- Clamps an equipment ear to a 19 in rack rail. Datum: the head's bearing face; depths run toward the tip.
- Carries a captive nylon (PA6) washer against that face: bore 4.4 mm, 0.8 mm thick, 10.8 mm outside, 0.1 mm chamfers at the bore. It is pushed on over the finished thread, and must then turn freely and not slide off.
- Enters a 10-32 UNF-2B thread, minor diameter 3.96 to 4.17 mm. The thread can start 2.0 mm deep and end 12.8 mm deep, and all of it must be used.
- Must find that hole by feel.
- Driven by a No. 2 cross driver, ASME B18.6.3 type I.
- Room: 11.7 mm across the head, 3.7 mm in front of the datum, 22 mm behind it.
- Loads: 2.8 N m tightening torque, 2,900 N clamp force; the thread may be oily.
- Dry indoor rooms, seen against black panels.
- Five million a year.

Full thread is needed down to 12.8 mm. The tapered start, cone and pilot add 5.1 mm, which makes 17.9 mm. The next step of 1/8 in is 19.05 mm, inside the 22 mm allowed.

At this volume the screw is cold-headed from 23MnB4 wire in three blows and thread-rolled. It is then hardened, because 2,900 N on 12.5 mm² is 232 MPa before twist and an oily thread raises it. Black oxide barely changes the thread's size.

The neck stays at the rolling blank's 4.24 mm, so the 4.4 mm bore turns on it, while the 4.76 mm crests keep the washer on. Its 1.2 mm length gives the washer 0.4 mm of end play.

The 3.2 mm pilot clears the smallest hole by 0.38 mm a side. A 25 degree cone and two tapered turns then lead into the thread.

The domed head is 11.0 mm across, to cover the washer. Its cross recess has tapered walls that wedge the bit, and the wings' floor leaves 0.8 mm of steel above the bearing face.

The model, in CadQuery:

```python
"""Screw."""

from math import atan2, cos, hypot, radians, sin, tan
import cadquery as cq

INCH = 25.4
THREAD_D = 4.76  # inside class 2A, with the pitch diameter in the middle of its band
PITCH = INCH / 32
LENGTH = 0.75 * INCH  # from the bearing face to the tip
BLANK_D = THREAD_D - 0.65 * PITCH  # pitch diameter, which the neck keeps
NECK_L = 1.2  # plain seat of the washer: ASME B18.6.3 wants full thread within two pitches of the head
NECK_R = 0.25  # fillet under the head
LEAD_L = 2 * PITCH  # the first turns taper
LEAD_D = 4.0  # over the first crest
PILOT_D = 3.2
PILOT_L = 2.7
CONE_ANGLE = 25  # a side, from the pilot up to the thread
TIP_R = 0.4
HEAD_D = 11.0
HEAD_H = 3.0
RIM_H = 0.65
RIM_R = 0.4  # where the dome meets the rim
EDGE_R = 0.2  # where the rim meets the flat bearing face
RECESS_SPAN = 4.8  # at the crown
WING_W = 1.0  # at the crown, at the wing's end
WING_FLARE = 4  # degrees a side, wider toward the middle
WING_TAPER = 4.3  # degrees a side, which leans the webs by the standard's 5.75
WING_DEPTH = 2.2
WEB_R = 0.35  # blend between two wings
WING_R = 0.15  # corners and floor at the wings' ends
LIP_R = 0.15  # round the mouth
POINT_D = 1.8  # cone that clears the driver's point
POINT_ANGLE = 28
PILOT_Z = PILOT_L - LENGTH
THREAD_Z = PILOT_Z + (LEAD_D - PILOT_D) / 2 / tan(radians(CONE_ANGLE))
FLOOR_Z = HEAD_H - WING_DEPTH
POINT_Z = FLOOR_Z - POINT_D / 2 * tan(radians(POINT_ANGLE))

# corners of the half section, (r, z)
crown, rim, edge = (0, HEAD_H), (HEAD_D / 2, RIM_H), (HEAD_D / 2, 0)
neck, tip = (BLANK_D / 2, 0), (PILOT_D / 2, -LENGTH)


def screw_section(shank):
    """Half section of head, neck and pilot; shank: the (r, z) corners between the neck and the pilot."""
    rise = HEAD_H - RIM_H
    dome_r = (rim[0] ** 2 + rise**2) / (2 * rise)
    half_angle = atan2(rise, rim[0])
    middle = (dome_r * sin(half_angle), HEAD_H - dome_r * (1 - cos(half_angle)))
    return (
        cq.Workplane("XZ")
        .moveTo(*crown)
        .threePointArc(middle, rim)
        .polyline([edge, neck, *shank, (PILOT_D / 2, PILOT_Z), tip, (0, -LENGTH)], includeCurrent=True)
        .close()
    )


def recess_room():
    """The cross: four flared and tapered wings with blends between them, over a shallow cone."""
    root_w = WING_W + RECESS_SPAN * tan(radians(WING_FLARE))
    # two opposite wings in one piece
    wings = (
        cq.Workplane("XY", origin=(0, 0, HEAD_H))
        .polyline([
            (RECESS_SPAN / 2, WING_W / 2),
            (0, root_w / 2),
            (-RECESS_SPAN / 2, WING_W / 2),
            (-RECESS_SPAN / 2, -WING_W / 2),
            (0, -root_w / 2),
            (RECESS_SPAN / 2, -WING_W / 2),
        ])
        .close()
        .extrude(-HEAD_H, taper=WING_TAPER)
    )
    recess = wings.union(wings.rotate((0, 0, 0), (0, 0, 1), 90))
    recess = recess.edges(
        cq.selectors.BoxSelector((-1, -1, HEAD_H / 4), (1, 1, HEAD_H * 3 / 4))
    ).fillet(WEB_R)
    depth = (
        cq.Workplane("XZ")
        .polyline([(0, POINT_Z), (POINT_D / 2, FLOOR_Z), (RECESS_SPAN, FLOOR_Z), (RECESS_SPAN, HEAD_H), (0, HEAD_H)])
        .close()
        .revolve(360, (0, 0, 0), (0, 1, 0))
    )
    recess = recess.intersect(depth)
    # floor and corners at the wings' ends
    return (
        recess.edges()
        .filter(lambda e: hypot(e.Center().x, e.Center().y) > 0.4 * RECESS_SPAN and e.Center().z < HEAD_H - 0.1)
        .fillet(WING_R)
    )


section = screw_section([
    (BLANK_D / 2, -NECK_L),
    (THREAD_D / 2, -NECK_L),
    (THREAD_D / 2, THREAD_Z + LEAD_L),
    (LEAD_D / 2, THREAD_Z),
])
recess = recess_room()
screw = section.revolve(360, (0, 0, 0), (0, 1, 0))
for (r, z), radius in (rim, RIM_R), (edge, EDGE_R), (neck, NECK_R), (tip, TIP_R):
    screw = (
        screw.edges("%CIRCLE")
        .filter(lambda e: hypot(e.radius() - r, e.Center().z - z) < 0.01)
        .fillet(radius)
    )
screw = screw.cut(recess)

# mouth of the recess, on the dome
mouth = cq.selectors.BoxSelector(
    (-RECESS_SPAN / 2, -RECESS_SPAN / 2, HEAD_H / 2),
    (RECESS_SPAN / 2, RECESS_SPAN / 2, HEAD_H),
)
result = screw.faces("%SPHERE").edges(mouth).fillet(LIP_R)
```
